- Two of these, left and right, hold up the top frame of a balance's glass chamber: 6,000 a year. One shape should fit both sides.
- Datum: the screw axis. The frame's underside is 196.5 mm above the foot. M4 screws enter on the axis at both ends.
- A 3 mm rear pane slides in from above. Its faces are 5.8 and 8.8 mm behind the axis, and its edge stands 1.5 mm inward of it.
- The seat below has a locating key 6.8 mm wide, 1.5 mm thick and 2.5 mm high, centred 7.15 mm in front of the axis.
- The stud of a sliding door strikes the front with up to 10 N, 57.5 mm above the foot.
- Room from the axis: 6.7 mm outward, 7.5 mm inward, 13.5 mm forward, 11.5 mm back.
- Pull if someone lifts the balance by its top: 18 N.

Everything but the two threads runs the full length, so the post is an extrusion in 6063, sawn to 196.5 mm and tapped. The section is 10.5 × 21 mm.

The pane's groove is 3.4 mm wide and reaches in to the axis, 1.5 mm past the glass edge, so the pane is held without being wedged. In front of the screw port lies a hollow with 1.7 mm walls. It saves metal, and the key on the seat enters it and stops the post from turning on its single screw.

The port is extruded at 3.3 mm, the tapping size for M4, so there is nothing to drill; each end gets 11 mm of thread. 18 N is little for that. A shallow groove outside thins the metal over the port to 1.8 mm, close to the other walls.

Both ends are alike, so a post turned upside down serves the other side.

The model, in build123d:

```python
"""Post, as it stands on the right. The origin is on the screw axis at half length, so the foot is at z = -98.25; +y points back.
PAD_Z, FRAME_Z, PANE_Y and POST_AT are places in the whole balance."""

from build123d import *

CUT = Mode.SUBTRACT
SIDES = (-1, 1)
PAD_Z = 76.5
GLASS = 3
PANE_Y = 77.3
FRAME_Z = 273
POST_AT, POST = (82, 71.5), (10.5, 21)


def bore(at, along, d, depth, point=False):
    hole = Solid.make_cylinder(d / 2, depth, Plane(at, z_dir=along))
    return hole + Solid.make_cone(d / 2, 0, 0.3 * d, Plane(Vector(at) + Vector(along) * depth, z_dir=along)) if point else hole


TAP_DRILL = {2.5: 2.05, 3: 2.5, 4: 3.3, 6: 5}


def rounded(points):
    """A face from corners (u, v) or (u, v, radius)."""
    with BuildSketch(mode=Mode.PRIVATE) as sketch:
        Polygon(*[p[:2] for p in points], align=None)
        for u, v, r in (p for p in points if len(p) > 2):
            fillet(sketch.vertices().sort_by_distance((u, v, 0))[0], r)
    face = sketch.face()
    return face if face.normal_at().Z > 0 else -face


def mirrored(half):
    return half + [(-p[0], *p[1:]) for p in reversed(half)]


def post_section():
    """The outline, with the rear pane's groove, and the void beside the screw port; +x is the outer side."""
    x, y = POST[0] / 2, POST[1] / 2
    g0, g1 = PANE_Y - 0.2 - POST_AT[1], PANE_Y + GLASS + 0.2 - POST_AT[1]
    outline = [(-x, -y, 0.8), (x, -y, 0.8), (x, -2, 0.4), (x - 1.8, -2, 0.4), (x - 1.8, 2, 0.4), (x, 2, 0.4), (x, y, 0.8), (-x, y, 0.5), (-x, g1, 0.4), (0, g1), (0, g0), (-x, g0, 0.4)]
    return outline, mirrored([(x - 1.7, 1.7 - y, 0.8), (x - 1.7, -3.7, 0.8)])


POST_SECTION, POST_L, POST_THREAD = post_section(), FRAME_Z - PAD_Z, 11

with BuildPart() as post:
    with BuildSketch():
        add(rounded(POST_SECTION[0]))
        add(rounded(POST_SECTION[1]), mode=CUT)
        Circle(TAP_DRILL[4] / 2, mode=CUT)
    extrude(amount=POST_L / 2, both=True)
    add([bore((0, 0, s * POST_L / 2), (0, 0, -s), 4, POST_THREAD) for s in SIDES], mode=CUT)

result = post.part
```
